Under each arm of a toy quadcopter a lamp shows the pilot on the ground which way the craft points. The lens fills a round-ended window of 18.2 x 5.6 mm in the arm's underside, resting from inside on a flat seat 2.7 mm above the outer skin, where 25 mm of length is free. It holds a 3 mm LED pointing down, 5.2 mm long, with a 3.8 mm flange 1 mm thick that has a flat 1.55 mm from its axis. A 1.5 mm post comes down on the flange, 2 mm off the axis along the window, and stops 2.05 mm above the seat; the lamp's legs must lie across the window, clear of it. Production runs to 800,000 a year.

Clear polystyrene is cheap and bright, and the lens carries no load beyond the post's light touch.

- **Blister.** It is 18 x 5.4 mm and 5 mm deep, so it stands about 2.3 mm proud of the skin and can also be seen from the side. Its lower edge is rounded to 1.8 mm.
- **Flange.** It is 21 x 7.4 mm and 1 mm thick. With the lamp's flange on top the stack is 2 mm high, which leaves 0.05 mm under the post. Lens and lamp are held with no screw or glue.
- **Lamp hole.** A 3.1 mm blind hole with a flared mouth centres the lamp.
- **Pockets.** Two hollows beside the lamp bring most walls to between 1 and 1.4 mm, so the blister sinks less and cools faster than a solid one. Four corners between the lamp hole and the hollows stay about 2.1 mm thick; they cool last and may show a faint sink.
- **Key.** A small rib stands against the flat on the lamp's flange. It turns the legs away from the post and marks the cathode. The lens fits its window either way round, so the key alone does not set the polarity: the plus lead must go to the leg away from the key. The key runs 0.2 mm down into the flange and fills the hole's flared mouth beneath it; if it ended on top of the flange, it would hang 0.11 mm over the flare, and the core would catch under it. It stands 0.1 mm off the lamp's flat, which puts its face 1.64 mm from the axis, just outside the hole's wall at 1.60 mm. With half that gap it would still overhang the wall by 0.01 mm.

The model, in build123d:

```python
"""Lens. A clear blister that holds its lamp. z = 0 at the flange's underside."""

import math
from build123d import *

RIB = 0.9
DRAFT = 0.6
SNUG = 0.1
LENS_SIZE = (18, 5.4)
LENS_DEPTH = 5
LENS_FLANGE = (21, 7.4)
LENS_T = 1
LAMP_D = 3
LAMP_FLAT = 1.55  # on the flange of a 3 mm LED, at its cathode
LENS_POCKET = (5.1, 5, 2.8)


def peg(d, start, end, draft=DRAFT):
    """A boss or core pin along z: d across at start, growing toward end by its draft."""
    return Solid.make_cone(d / 2, d / 2 + abs(end - start) * math.tan(math.radians(draft)), abs(end - start), Plane((0, 0, start), z_dir=(0, 0, end - start)))


def rib(length, width, start, end, draft=DRAFT):
    """A rib along z: length by width at start, growing toward end by its draft."""
    grow = 2 * abs(end - start) * math.tan(math.radians(draft))
    return Solid.make_loft([Wire.make_rect(length + g, width + g, Plane((0, 0, z))) for g, z in ((0, start), (grow, end))], ruled=True)


def bar(length, width, start, end, draft=DRAFT):
    """The same with round ends."""
    with BuildPart() as made:
        with BuildSketch(Plane.XY.offset(start)):
            SlotOverall(length, width)
        extrude(amount=end - start, taper=-draft)
    return made.part


with BuildPart() as lens:
    add(bar(*LENS_SIZE, 0, -LENS_DEPTH, -1))
    fillet(lens.edges().group_by(Axis.Z)[0], 1.8)
    add(bar(*LENS_FLANGE, 0, LENS_T, 0))
    add(peg(LAMP_D + SNUG, 1.2 - LENS_DEPTH, LENS_T) + peg(LAMP_D + SNUG, LENS_T - 0.2, LENS_T + 0.05, 45), mode=Mode.SUBTRACT)
    with GridLocations(2 * LENS_POCKET[0], 0, 2, 1):
        add(bar(*LENS_POCKET[1:], 1.2 - LENS_DEPTH, LENS_T), mode=Mode.SUBTRACT)
    with Locations((0, -LAMP_FLAT - 0.1 - RIB)):  # a key beside the lamp's flat marks the cathode and keeps the legs away from the post
        add(rib(4, 2 * RIB, LENS_T + 0.9, LENS_T - 0.2))  # it fills the hole's flare beneath it, so that the core draws

result = lens.part
```
